- Purpose: the floating base of a drone's camera mount, hung on four soft dampers.
- Datum: the camera's tilt axis on the centre line, seen from above; +y toward the tail; mm.
- Dampers: bought silicone balls at (±16.5, 2.5) and (±10.2, 15.7). Each has a 3.5 neck, 1.2 long, whose lip folds out below.
- Camera cage: stands on top, 2 mm thread-forming screws from below at (±12.1, -0.6) and (±4.7, 11.9).
- The camera is 20 wide. Its tilt axis lies 10 above the carrier's top, and its lower corners swing 11.2 below the axis.
- The camera's lead, 1.5 thick, drops through at (0, 10.5). It must go in sideways, since its plug is larger.
- Load: cage, camera and a 30 g action camera, under 50 g in all.
- 2,000 a year.

The dampers' lower necks are made for a 1.2 mm sheet, which settles the thickness. At under 50 g of load, stiffness is no problem in aluminium 7075-T6, cut by laser.

The camera's corners dip below the carrier's top, so the front is cut out to a fork 20.2 mm wide that runs back to y 8.8. From there a slot 3.2 mm wide goes on to y 13.5. The lead slides into it from the front, with its plug hanging below.

What remains is a U that links eight holes: 3.5 mm for the dampers, 2.2 mm for the cage's screws. The outline follows them closely, since weight here hangs on soft rubber. The thinnest metal, 0.9 mm, lies between the front cage screws and the fork. Outer corners are rounded to 3 mm where there is room, inner ones to about 1 mm.

The part in OpenSCAD (millimetres):

```openscad
// Camera carrier. The part's origin is on its underside, straight below the tilt axis; the lists and TILT_Y count y from the drone's centre.

$fn = 96;
eps = 0.01;

M2_CLEAR = 2.2;
BOTTOM_T = 1.2;
DAMPERS = [[16.5, -50.5], [-16.5, -50.5], [10.2, -37.3], [-10.2, -37.3]];  // the front pair, then the rear pair
CAGE_SCREWS = [[12.1, -53.6], [-12.1, -53.6], [4.7, -41.1], [-4.7, -41.1]];  // beside the camera and behind it
CARRIER_T = BOTTOM_T;
CARRIER_EDGE = [
    [1.6, -39.5, 1.1], [1.6, -44.2, 0.8], [10.1, -44.2, 1.1], [10.1, -55.9, 1.6],
    [13.5, -55.9, 3], [19.8, -52.2, 3], [19.8, -48, 3], [13.5, -42, 4],
    [13.5, -34, 3], [6, -34, 3], [4, -36, 2]
];
TILT_Y = -53;
DAMPER_NECK = 3.5;

function mirrored(corners) =
    [for (i = [len(corners) - 1 : -1 : 0]) [-corners[i][0], corners[i][1], corners[i][2]]];

function both_sides(corners) = concat(corners, mirrored(corners));

function xy(c) = [c[0], c[1]];
function unit(v) = v / norm(v);

// The arc of radius r that rounds corner p between its neighbours a and b
function corner_arc(a, p, b, r) =
    let (
        u = unit(a - p),
        v = unit(b - p),
        half = acos(u * v) / 2,
        centre = p + unit(u + v) * r / sin(half),
        from = p + u * r / tan(half) - centre,
        start = atan2(from[1], from[0]),
        turn = sign(cross(-u, v)) * (180 - 2 * half),
        steps = ceil($fn * abs(turn) / 360)
    )
    [for (i = [0 : steps]) centre + r * [cos(start + turn * i / steps), sin(start + turn * i / steps)]];

// A face through corners [x, y, radius]
module outline(corners) {
    n = len(corners);
    polygon([
        for (i = [0 : n - 1])
            each corner_arc(xy(corners[(i + n - 1) % n]), xy(corners[i]), xy(corners[(i + 1) % n]), corners[i][2])
    ]);
}

module holes(places, d) {
    for (p = places)
        translate([p[0], p[1], -eps])
            cylinder(d = d, h = CARRIER_T + 2 * eps);
}

module carrier() {
    translate([0, -TILT_Y, 0])
        difference() {
            linear_extrude(CARRIER_T)
                outline(both_sides(CARRIER_EDGE));
            holes(DAMPERS, DAMPER_NECK);
            holes(CAGE_SCREWS, M2_CLEAR);
        }
}

carrier();
```
